Each arm of our robot is bolted to a pad on top of a welded steel box, sloped at 40 degrees. Please design that pad.

Datum is the middle of the arm's foot. The foot is 210 mm square, with four M12 bolts on a 170 mm square and two 6 mm locating pins at y = ±92. Only its outer part bears: underneath it has a round recess, 167 mm across and 9 mm deep. A cover in the recess comes down to 5 mm above the foot's face, and its six screw heads, on a 154 mm circle with two of them on the y axis, to 1 mm above. The arm's plugs hang down through the middle and need a 90 mm passage. Before the arm is fitted, an upright key must pass there too, to a screw in the box's floor. It crosses the plane of the foot's face 32 mm uphill of the middle and 11 mm to one side.

The box's walls support the pad along its edges, 216 mm apart over their outer faces. The foot tips with up to 0.9 kN m and twists with 433 N m. The arm must sit flat and return to the same place after an exchange. 20 a year.

An arm that sits flat needs a face machined after the last weld. The pad is therefore laser cut from 20 mm S235, 216 mm square, and welded into the box. Only then is it faced, drilled and reamed, with the box on an angle fixture.

Facing takes 2 mm off a border round the edge, where the foot bears. A 114 mm square in the middle stays as cut. It stands 2 mm proud inside the foot's recess, 3 mm short of the cover, and its edges clear the screw heads.

The remaining 18 mm gives the M12 bolts 1.5 diameters of thread. If the foot tips about its edge, two bolts at 190 mm share 0.9 kN m: 2.4 kN each. The two pin holes are reamed for a press fit, so the pins stay in the pad when an arm is lifted off. A 100 mm hole passes the plugs and the key.

CAD program (FreeCAD, mm):

```python
"""Pad. z = 0 is its underside; the arm's foot, the brief's datum, stands at z = 18."""

import FreeCAD as App
import Part
from FreeCAD import Vector

PIN_TIGHT = 0.015
PAD_HALF, PAD_T, PAD_SKIM, PAD_LAND, PAD_HOLE = 108, 18, 2, 57, 100  # the arm's plugs pass through the hole, and a key to a screw in the box's floor
FOOT_BOLTS = 170
DOWEL_Y = 92


def both(v):
    return (-v, v)


FOOT_SCREWS = [Vector(x, y, 0) for x in both(FOOT_BOLTS / 2) for y in both(FOOT_BOLTS / 2)]
DOWELS = [Vector(0, y, 0) for y in both(DOWEL_Y)]

width = 2 * PAD_HALF
height = 2 * PAD_HALF
thickness = PAD_T + PAD_SKIM
r = 2
hole = PAD_HOLE

plate = Part.makeBox(width, height, PAD_T, Vector(-width / 2, -height / 2, 0))
corners = [e for e in plate.Edges if abs(e.CenterOfMass.z - PAD_T / 2) < 0.001]
plate = plate.makeFillet(r, corners)

land = Part.makeBox(2 * PAD_LAND, 2 * PAD_LAND, PAD_SKIM, Vector(-PAD_LAND, -PAD_LAND, PAD_T))
piece = plate.fuse(land).removeSplitter()

cuts = [Part.makeCylinder(hole / 2, thickness + 2, Vector(0, 0, -1))]
cuts += [Part.makeCylinder(12 / 2, thickness + 2, p - Vector(0, 0, 1)) for p in FOOT_SCREWS]
cuts += [Part.makeCylinder((6 - PIN_TIGHT) / 2, thickness + 2, p - Vector(0, 0, 1)) for p in DOWELS]

result = piece.cut(cuts).removeSplitter()
Part.show(result)
```
